- This part closes the open underside of a tripod's upper leg and keeps the sliding lower leg inside.
- Datum: leg pivot; x down the leg, z outward.
- Upper leg: flat joint at z = -3.5, 22.5 mm wide, x = 9 to 103. Grooves 1.2 wide and 1.1 deep run at y = ±9.5, x = 15 to 100. Bosses of 4.8 mm end at z = -4.7, at x = 17 and 96, with 1.9 mm pilots for 2.2 × 6.5 screws (head 4.2 × 1.8).
- Lower leg: underside 17.2 mm wide at z = -3.5, sloping in at 30° to a flat at z = -6.4. A slot along its middle, at least 6.4 mm wide here, always spans x = 90 to 102.
- Folded, three legs lie round an axis at z = -11, and each has a 120° wedge of room. The foot's pad slides up to x = 104.
- Worst load: the lower leg presses inward with about 20 N near x = 71.
- Needed: 300,000 a year.

Three folded legs share one circle, so the underside is a 120° wedge with its tip cut flat at z = -8. Its sides stay about 0.2 mm inside the wedge, and the legs nest without rubbing.

Inside, a trough with the same 30° slopes follows the lower leg, with its floor 0.2 mm below it. The floor is 1.4 mm thick. I mould the cover in glass-filled nylon, which keeps this thin wall stiff against the 20 N push. It comes from a straight-pull mould.

Two 1 mm steps enter the upper leg's grooves with 0.1 mm of play a side. They locate the cover sideways, so the screws only clamp. The screw bosses are 6.1 mm across, and the one at x = 96 passes through the lower leg's slot without touching. Counterbores 1.9 mm deep sink the screw heads, so nothing stands into the space between folded legs. Both ends are bevelled.

CAD program (CadQuery, mm):

```python
"""Leg cover."""

from math import radians, tan
import cadquery as cq

DRAFT = 1
SHOULDER_X = 9
UPPER_END = 106
UPPER_W = 22.5
SEAM_Z = -3.5
KEEL_Z = -8
END_BOW = 3
BORE_W = 18
COVER_WALL = 1.4
STEP = 1
COVER_SCREWS = [(17, 0), (96, 0)]
COVER_SEAT, COVER_BOSS_Z = KEEL_Z + 1.9, KEEL_Z + 3.3
REACH = 154
WINDOW_W = 6


def posts(d, z0, z1):
    """Drafted pins or holes at the screws, full size at z0 and narrower at z1."""
    height = abs(z1 - z0)
    small = d / 2 - height * tan(radians(DRAFT))
    direction = cq.Vector(0, 0, 1 if z1 > z0 else -1)
    cone = cq.Solid.makeCone(d / 2, small, height, cq.Vector(0, 0, z0), direction)
    return cq.Workplane("XY").pushPoints(COVER_SCREWS).eachpoint(lambda loc: cone.moved(loc))


def trough(width, z0, z1, start, end, angle):
    """A bar along x, full width at z0, its sides rising at the given angle from z1."""
    top = width / 2
    bottom = top - (z0 - z1) / tan(radians(angle))
    return (
        cq.Workplane("YZ", origin=(start, 0, 0))
        .polyline([(-top, z0), (-bottom, z1), (bottom, z1), (top, z0)])
        .close()
        .extrude(end - start)
    )


def keel(width, z0, z1, start, end):
    """The 120 degree underside that lets three folded legs nest."""
    return trough(width, z0, z1, start, end, 30)


end, land = UPPER_END - END_BOW, SEAM_Z - 0.8

# Side view, with both ends sloping in towards the keel
profile = (
    cq.Workplane("XZ")
    .polyline([(SHOULDER_X + 2, KEEL_Z), (end - 1, KEEL_Z), (end, SEAM_Z), (SHOULDER_X, SEAM_Z)])
    .close()
    .extrude(UPPER_W, both=True)
)

# The two steps that locate the cover
cover_steps = (
    cq.Workplane("XY", origin=((SHOULDER_X + UPPER_END) / 2, 0, SEAM_Z))
    .rarray(1, BORE_W + STEP, 1, 2)
    .box(UPPER_END - SHOULDER_X - 12, STEP, STEP, centered=(True, True, False))
)

cover = (
    trough(UPPER_W, SEAM_Z, land, SHOULDER_X, end, 90 - DRAFT)
    .union(keel(UPPER_W - 0.1, land, KEEL_Z, SHOULDER_X, end))
    .intersect(profile)
    .cut(keel(BORE_W, SEAM_Z, KEEL_Z + COVER_WALL, SHOULDER_X + 3, REACH))
    .union(cover_steps)
    .union(posts(WINDOW_W + 0.1, KEEL_Z + COVER_WALL, COVER_BOSS_Z))
    .cut(posts(4.5, KEEL_Z, COVER_SEAT))
    .cut(posts(2.5, COVER_BOSS_Z, COVER_SEAT))
)

result = cover
```
